This is one half of a drone camera's housing, on the side away from the tilt motor; 5,000 a year. With z along the tilt axis from the parting, x along the line of sight and y up, the 3 W camera module has a side face at z 16 with M2 threads at (-12.5, 0) and (10, ±6.5), and looks out through a front 25.4 mm wide and 19.4 mm high. A bearing with 3 mm bore sits in the yoke from z 29 outward; the yoke's back, at x -27.6, limits the swing, and its lug, 4.2 to 7.5 mm behind the axis, 2.4 mm thick and reaching in to z 25.5, must stop the tilt at 135° down and 45° up against a motor stall torque of 0.015 N m. The yoke rolls 45° each way about an axis that crosses the tilt axis at z -2.5, under an arm whose underside is 29.6 mm above that axis.

The half has to be housing, bearing journal and end stop at once, and carry off 3 W. Die-cast A380 does all but the journal in one piece, with a 1.4 mm wall.

The outline is 42 x 34 mm. Corner radii of 12 mm at the back and 8 mm at the front keep its sweep to about 23 mm, clear of the yoke. The edge round its side face is rounded by 6.5 mm, so that in a roll its corners stay within 29.4 mm of the roll axis, only 0.2 mm under the arm. Three feet reach down to z 16 and are screwed to the module.

A boss 6.5 mm across rises to z 28.5, half a millimetre short of the bearing. A hole drilled in it takes a glued 3 mm steel pin, because a cast journal would be too rough for the bearing.

Through the boss, 2.1 mm off its middle, runs a rib, 14 mm long and 1.4 mm thick. The travel is exactly half a turn, so its two ends meet the same lug, one at each limit. The stall torque presses there with at most 15 / 4.2 = 3.6 N.

The part in build123d (millimetres):

```python
"""Idler cheek."""

import math
from functools import cache
from build123d import *

TINY_BOSS = 4.6
TINY_CLEAR = 2.4
SERVO_H = 9
SERVO_SCREW = 5.5
SERVO_BORE = 3.5
SERVO_CLEAR = 1.8
LINK_T = 2.4
TILT_REACH = (-135, 45)
TILT_STOP = (4.2, 7.5, 3.5)
TILT_RIB = (14, 1.4)
STOP_PLAY = 0.1
CAMERA, CAMERA_R, CAMERA_EDGE, CAMERA_WALL, CAMERA_WINDOW = (-22, 20, 20, 17), (12, 8), 6.5, 1.4, (13, 10)  # back, front, half width, half height
CAMERA_SCREWS = [(-12.5, 0), (10, -6.5), (10, 6.5)]
CORE = (32, 24)
IDLER = (3, 7, 3)
IDLER_BOSS = 6.5
GLUE_PLAY = 0.1


def sin(degrees):
    return math.sin(math.radians(degrees))


def tan(degrees):
    return math.tan(math.radians(degrees))


def outline(points):
    """A flat face through corners (a, b) or (a, b, radius)."""
    spots, turns = [Vector(p[0], p[1]) for p in points], []
    for k, (point, p) in enumerate(zip(points, spots)):
        r = point[2] if len(point) > 2 else 0
        a, b = (spots[k - 1] - p).normalized(), (spots[(k + 1) % len(spots)] - p).normalized()
        half = a.get_angle(b) / 2
        turns.append((p + a * (r / tan(half)), p + (a + b).normalized() * (r / sin(half) - r), p + b * (r / tan(half))) if r else (p,))
    edges = []
    for turn, following in zip(turns, turns[1:] + turns[:1]):
        if len(turn) == 3:
            edges.append(Edge.make_three_point_arc(*turn))
        if (following[0] - turn[-1]).length > 1e-6:
            edges.append(Edge.make_line(turn[-1], following[0]))
    face = Face(Wire(edges))
    return face if face.normal_at().Z > 0 else outline(points[::-1])


def oblong(a0, a1, b0, b1, r=0, grow=0):
    r = r + grow if r else 0
    return outline([(a0 - grow, b0 - grow, r), (a1 + grow, b0 - grow, r), (a1 + grow, b1 + grow, r), (a0 - grow, b1 + grow, r)])


def centred(length, width, r=0, grow=0, at=(0, 0)):
    return oblong(at[0] - length / 2, at[0] + length / 2, at[1] - width / 2, at[1] + width / 2, r, grow)


def slab(face, z0, z1, draft=0, on=Plane.XY):
    """The face extruded from z0 to z1 of a plane, narrowing on its way by the draft."""
    way = Vector(0, 0, abs(z1 - z0))
    solid = Solid.extrude_taper(face, way, draft) if draft else Solid.extrude(face, way)
    return on.location * Pos(0, 0, z0) * (solid if z1 > z0 else solid.mirror(Plane.XY))


def post(a, b, root, tip, d, draft=0, on=Plane.XY):
    """A round post or hole along a plane's z: d at its tip, and wider at its root by the draft."""
    seat, high = Plane((a, b, root), z_dir=(0, 0, tip - root)), abs(tip - root)
    return on.location * (Solid.make_cone(d / 2 + high * tan(draft), d / 2, high, seat) if draft else Solid.make_cylinder(d / 2, high, seat))


def eased(solid, axis, end, r):
    """The solid with the edges of its lowest (0) or highest (-1) face along the axis rounded."""
    return solid.fillet(r, solid.faces().sort_by(axis)[end].edges())


YOKE_Y = CAMERA[2] + SERVO_H
SERVO_HOLES = [(-SERVO_SCREW, SERVO_CLEAR), (0, SERVO_BORE), (SERVO_SCREW, SERVO_CLEAR)]


def camera_form(inset=0):
    """A half of the camera's housing, from its parting at z = 0 outward; x runs along the line of sight."""
    back, front, half, high = CAMERA[0] + inset, CAMERA[1] - inset, CAMERA[2] - inset, CAMERA[3] - inset
    rear, nose = (r - inset for r in CAMERA_R)
    return eased(slab(outline([(back, -high, rear), (front, -high, nose), (front, high, nose), (back, high, rear)]), 0, half, 1.5), Axis.Z, -1, CAMERA_EDGE - inset)


def camera_window():
    half, high = CAMERA_WINDOW
    return slab(outline([(-high - 0.8, -1), (high + 0.8, -1), (high, half, 3), (-high, half, 3)]), CAMERA[1] - 3, CAMERA[1] + 1, on=Plane.YZ)


@cache
def make_cheek_casting(idler):
    with BuildPart() as half:
        add(camera_form())
        add([camera_form(CAMERA_WALL), camera_window()], mode=Mode.SUBTRACT)
        add([post(x, y, CAMERA[2] - 1, CORE[0] / 2, TINY_BOSS - 0.4, 2) for x, y in CAMERA_SCREWS])
        if idler:
            add(post(0, 0, CAMERA[2] - 1, YOKE_Y - 0.5, IDLER_BOSS, 3))
            length, t = TILT_RIB  # its ends meet the yoke's lug, half a turn apart
            rib = Rot(0, 0, -TILT_REACH[1]) * centred(length, t, 0.5, at=(0, (LINK_T + t) / 2 + STOP_PLAY + (TILT_STOP[2] - 0.5) * tan(2)))
            add(slab(rib, YOKE_Y - 0.5, CAMERA[2] - 1, -2))
    return half.part


def cheek_holes(idler):
    """Each is x, y, diameter, and the heights from and to."""
    holes = [(x, y, TINY_CLEAR - 0.2, CAMERA[2], CORE[0] / 2) for x, y in CAMERA_SCREWS]
    return holes + ([(0, 0, IDLER[0] + GLUE_PLAY / 2, YOKE_Y - 0.5, CAMERA[2] - CAMERA_WALL)] if idler else [(a, 0, d, CAMERA[2], CAMERA[2] - CAMERA_WALL) for a, d in SERVO_HOLES])


def cheek_piece(idler):
    with BuildPart() as half:
        add(make_cheek_casting(idler))
        add([post(x, y, top, low, d) for x, y, d, top, low in cheek_holes(idler)], mode=Mode.SUBTRACT)
    return half.part


@cache
def make_idler_cheek():
    return cheek_piece(True)


result = make_idler_cheek()
```
